An inductive switch must report that a gripper's jaw is shut or has gripped. This small target travels in the jaw, and the user sets its position. In mm, with the jaw shut: x outwards from the gripper's centre.
- Jaw pocket: 9 wide, 5 deep from the jaw's top, from x 21 to the open end at 31.5; inner corners 1.1.
- Above the jaw, the body has a relief 7 wide and 1.5 high.
- Switch: M8, overhead at x 29. The jaw moves 6 outwards.
- The signal must be settable from shut to 3.5 of travel.
- Setting, seen from the pocket's open end with the jaw's top up: an M2 cap screw, 1.8 to the left of the centre line, pulls inwards; an M2.5 set screw, 2.2 to the right, pushes against the pocket's end. Both lie 2.5 below the jaw's top.
- 3,000 a year.

The switch needs steel close to its face, in one short stretch of travel. I mill a block from free-cutting 11SMnPb30, 8.9 mm wide and 5 mm long, to slide in the pocket. On top stands a lug 6 mm wide and 2 mm long, which rises 1.1 mm into the relief and leaves 0.4 mm above it.

The lug is at the outer face. With the block between the pocket's two ends, its middle can then be set from x 30 to about 25, so it passes under the switch anywhere from shut to 3.9 mm of travel.

The set screw runs in a thread in the block and the cap screw passes through a clear hole. One pushes while the other pulls, so together they lock it. The cap screw's head is sunk 2 mm and doesn't stick out. Bevels of 0.8 mm on the inner edges clear the pocket's corners.

The part in CadQuery (millimetres):

```python
"""Switch cam. The origin is the middle of the block's outer face, leaving out the lug; z points outwards and y up."""

import cadquery as cq

CAM_W = 8.9
CAM_H = 5
CAM_R = 2
CAM_L, CAM_BEVEL = 5, 0.8  # the bevels clear the pocket's corners
LUG_W, LUG_H = 6, 1.1
LUG_L, LUG_R = 2, 1.6
CAM_SCREW_Y, SPINDLE_Y, SPINDLE_D = -1.8, 2.2, 2.5
CAM_HOLE_D, CAM_HEAD_D, CAM_HEAD_H = 2.2, 4, 2


def cam_body():
    lug = cq.Workplane("XY", origin=(0, 0, -CAM_L)).box(
        LUG_W, CAM_H / 2 + LUG_H, CAM_L, centered=(True, False, False)
    )
    return (
        cq.Workplane("XY", origin=(0, 0, -CAM_L))
        .box(CAM_W, CAM_H, CAM_L, centered=(True, True, False))
        .edges("|Z")
        .fillet(CAM_R)
        .union(lug)
        .edges("|Z")
        .sort(lambda e: e.Center().y)[-4:-2]
        .fillet(LUG_R)
    )


lug_outside = True

lug_gap = cq.Workplane(
    "XY", origin=(0, CAM_H / 2, (-LUG_L if lug_outside else 0) - (CAM_L - LUG_L))
).box(CAM_W, LUG_H, CAM_L - LUG_L, centered=(True, False, False))

bevels = (
    cq.Workplane("XZ")
    .pushPoints([(-CAM_W / 2, -CAM_L), (CAM_W / 2, -CAM_L)])
    .polygon(4, 2 * CAM_BEVEL)
    .extrude(CAM_H, both=True)
)

cam = (
    cam_body()
    .cut(lug_gap)
    .cut(bevels)
    .copyWorkplane(cq.Workplane("XY"))
    .pushPoints([(CAM_SCREW_Y, 0)])
    .cboreHole(CAM_HOLE_D, CAM_HEAD_D, CAM_HEAD_H)
    .pushPoints([(SPINDLE_Y, 0)])
    .hole(SPINDLE_D)
)

result = cam
```
